- Keeps one end turn of a motor winding apart from the end turns of other phases.
- Datum: motor axis and the core's end face; heights are from that face.
- The turn it guards: radius 25.2 to 29.6, about 60° long. Its wires leave the slots and gather into this ring by height 5; its crown is at 12.
- Neighbour toward the axis: turns at radius 19.1 to 24.6, crown at 10.9. Room for this piece in the gap: radius 24.9 to 25.2.
- Neighbours at both ends: turns in the same ring, 0.6 mm away. This piece may use half of each gap.
- 325 V DC bus, 140 °C. It is pushed in along the axis after winding, then laced and potted.
- 36,000 a year.

Three sides of the turn face another phase, so one piece of film covers all three: a curved band on the inside and a flap at each end. It is PET film with aramid facing, cut flat and formed hot. At 0.2 mm thick it fits each 0.3 mm half gap.

The band runs from height 5.1 to 11.6. Lower down, wires still cross from the slots to their ring, and a band there would block them. At the top it passes the inner turns' crown by 0.7 mm, so the two phases don't face each other bare there.

The flaps start 0.5 mm above the core, because the ends of neighbouring turns stand side by side nearly down to the steel. They reach out to radius 29.6, the full depth of the turn. With both flaps pointing away from the axis, the piece slides on endwise.

The model, in CadQuery:

```python
"""Outer separator."""

import math
import cadquery as cq

PAPER_T = 0.2
PAPER_BEND = 0.2
SLOT_PLAY = 0.02
COILS = 12
COIL_PITCH = 360 / COILS
INNER_TIER, OUTER_TIER = (19.1, 24.6, 4.6), (25.2, 29.6, 5.7)  # inside radius, outside radius, thickness of the bundle
TIER_R = (INNER_TIER[1] + OUTER_TIER[0]) / 2
GATHER = 5
SEPARATOR_FOOT, BAND_FOOT, SEPARATOR_TOP, FLAP_GAP, FLAP_L = 0.5, GATHER + 0.1, 11.6, 0.7, 4.7


def polar(r, angle):
    return r * math.cos(math.radians(angle)), r * math.sin(math.radians(angle))


def beside(r, setback):
    """The angle, at radius r, of a line that runs beside the tooth at which a coil ends."""
    return COIL_PITCH - math.degrees(math.asin(setback / r))


def sector(r_in, r_out, setback, bend):
    """A part of a ring, from the teeth at both ends of a coil less setback, with its inner corners rounded."""
    a, c = beside(r_in, setback), beside(r_out, setback)
    return (
        cq.Workplane("XY", origin=(0, 0, SEPARATOR_FOOT))
        .moveTo(*polar(r_in, -a))
        .threePointArc((r_in, 0), polar(r_in, a))
        .lineTo(*polar(r_out, c))
        .threePointArc((r_out, 0), polar(r_out, -c))
        .close()
        .extrude(SEPARATOR_TOP - SEPARATOR_FOOT)
        .edges("|Z")
        .filter(lambda e: abs(math.hypot(e.Center().x, e.Center().y) - r_in) < SLOT_PLAY)
        .fillet(bend)
    )


r, tip = TIER_R + SLOT_PLAY, TIER_R + FLAP_L
separator = sector(r, tip, SLOT_PLAY, PAPER_BEND + PAPER_T).cut(
    sector(r + PAPER_T, tip + PAPER_T, SLOT_PLAY + PAPER_T, PAPER_BEND)
)

band = cq.Workplane("XY").circle(TIER_R + FLAP_GAP).circle(TIER_R - FLAP_GAP).extrude(BAND_FOOT)

result = separator.cut(band)
```
